- Spreads plug forces behind the left half of a distribution board's HDPE socket wall.
- Datum: wall's inner face; x from the board's centre, left negative; z from the ground.
- Wall bores: 44 at x −42.25, −126.75, −211.25, z 713; 56 at x −85, −202, z 554, 362, 170. Each has four M4 screws on 60×60, with washers and nuts behind the plate.
- The wall grows about 0.8% from 20 to 75 °C, outward from (0, 441).
- A rim stiffens the wall beyond x −272. Another plate starts at x 1.
- M5 studs: x −86, z 246, 451, 656 for busbar supports; x −145, z 164, 612 for earth pillars. The supports bridge x 0 with arches 17 high.
- It enters through a rear opening 444×672, whose corners are blocked by 70×28.
- Pull: at most 275 N per outlet.
- 2,000 a year.

The plate has to go in through the rear opening. Between the corner blocks this is 304 mm wide and 672 mm high, so a plate of 277 × 656 mm passes; one sheet for the whole wall would not.

It is 2 mm galvanised steel, laser cut and folded. Folds 15 mm deep stiffen both long edges. The outer one, at x −278, lies 6 mm behind the rim, so part of a plug's pull goes to the rim and not to the bare wall. The inner one stands 13 mm above the plate and fits under the 17 mm arches.

Steel hardly grows while the wall does. The screw slots therefore point at the wall's middle and allow 1% either way. The farthest screw, 387 mm out, moves 387 × 0.8% = 3.1 mm and has 4 mm. The outlet openings are 50 and 62 mm, 3 mm larger all round than the wall's; the farthest outlet shifts 344 × 0.8% = 2.8 mm.

CAD program (CadQuery, mm):

```python
"""Left backing plate: y is the height above the ground (the brief's z); z = 0 lies on the wall's inner face, and -z points into the board."""

from math import atan2, ceil, degrees, hypot
import cadquery as cq

SHELL_H = 870
FOOT_H = 6
MID = FOOT_H + SHELL_H / 2


class Connector:
    """One size of outlet or inlet."""

    def __init__(self, holes, screw, cutout):
        self.holes = holes
        self.screw = screw
        self.cutout = cutout

    @property
    def fixings(self):
        return [(i * self.holes[0] / 2, j * self.holes[1] / 2) for i in (-1, 1) for j in (-1, 1)]


CEE16 = Connector(holes=(60, 60), screw=4, cutout=44)
CEE32 = Connector(holes=(60, 60), screw=4, cutout=52)
CEE32_5 = Connector(holes=(60, 60), screw=4, cutout=56)
CEE63 = Connector(holes=(77, 85), screw=5, cutout=68)
INLET = Connector(holes=(104, 104), screw=6, cutout=80)
TOP_ROW, TOP_PITCH = 713, 84.5
ROWS = (554, 362, 170)
LEFT_X, RIGHT_X = (-85, -202), (62, 209)
OUTLETS = [
    *[(CEE16, (k - 2.5) * TOP_PITCH, TOP_ROW) for k in range(6)],
    *[(CEE32, x, ROWS[0]) for x in RIGHT_X],
    *[(CEE32_5, x, ROWS[0]) for x in LEFT_X],
    *[(CEE63, x, ROWS[1]) for x in RIGHT_X],
    *[(CEE32_5, x, z) for z in ROWS[1:] for x in LEFT_X],
]
INLET_X = 193
INLET_Z = 168
CONNECTORS = [*OUTLETS, (INLET, INLET_X, INLET_Z)]
LAMP_X = 180
LAMP_Z = 274
LAMP_PITCH = 32
LAMP_HOLE = 16.5
LAMPS = [LAMP_X + (k - 2) * LAMP_PITCH for k in range(5)]
SHEET, BEND_R, FOLD, PLATE_CLEAR, STUD_D = 2, 2, 15, 3, 5
PLATE_X = (1, 278)
PLATE_Z = (100, 756)
WALL_GROWTH = 0.01  # the plates' slots point at the wall's middle, and let it grow and shrink by this share with heat
CLEAR = {2.9: 3.2, 4: 4.5, 5: 5.5, 6: 6.6}
MAIN_X = -18
SUPPORTS = (246, 451, 656)
SUPPORT_STUD = 68
EARTH_X = (-145, 137)
PILLARS = (164, 612)

STUDS = [*[(MAIN_X + side * SUPPORT_STUD, z) for side in (-1, 1) for z in SUPPORTS], *[(x, z) for x in EARTH_X for z in PILLARS]]


def plate_holes(side):
    """Openings for the connectors, slots for their screws and for the lamps, and the holes of the studs."""
    slots = [*[(x + u, z + v, CLEAR[c.screw]) for c, x, z in CONNECTORS for u, v in c.fixings], *[(x, LAMP_Z, LAMP_HOLE) for x in LAMPS]]
    holes = cq.Workplane("XY")
    for c, x, z in CONNECTORS:
        if x * side > 0:
            holes = holes.pushPoints([(x, z)]).circle(c.cutout / 2 + PLATE_CLEAR)
    for x, z, wide in slots:
        if x * side > 0:
            travel = ceil(2 * WALL_GROWTH * hypot(x, z - MID))
            holes = holes.pushPoints([(x, z)]).slot2D(travel + wide, wide, degrees(atan2(z - MID, x)))
    holes = holes.pushPoints([p for p in STUDS if p[0] * side > 0]).circle(STUD_D / 2)
    return holes.extrude(-SHEET)


side = -1

middle = side * (PLATE_X[0] + PLATE_X[1]) / 2
width, length = PLATE_X[1] - PLATE_X[0], PLATE_Z[1] - PLATE_Z[0]
base = cq.Workplane("XY", origin=(middle, PLATE_Z[0], -FOLD))

inside = (
    base.box(width - 2 * SHEET, length, FOLD - SHEET, centered=(True, False, False))
    .edges("|Y and >Z").fillet(BEND_R)
)
result = (
    base.box(width, length, FOLD, centered=(True, False, False))
    .edges("|Y and >Z").fillet(BEND_R + SHEET)
    .cut(inside)
    .cut(plate_holes(side))
)
```
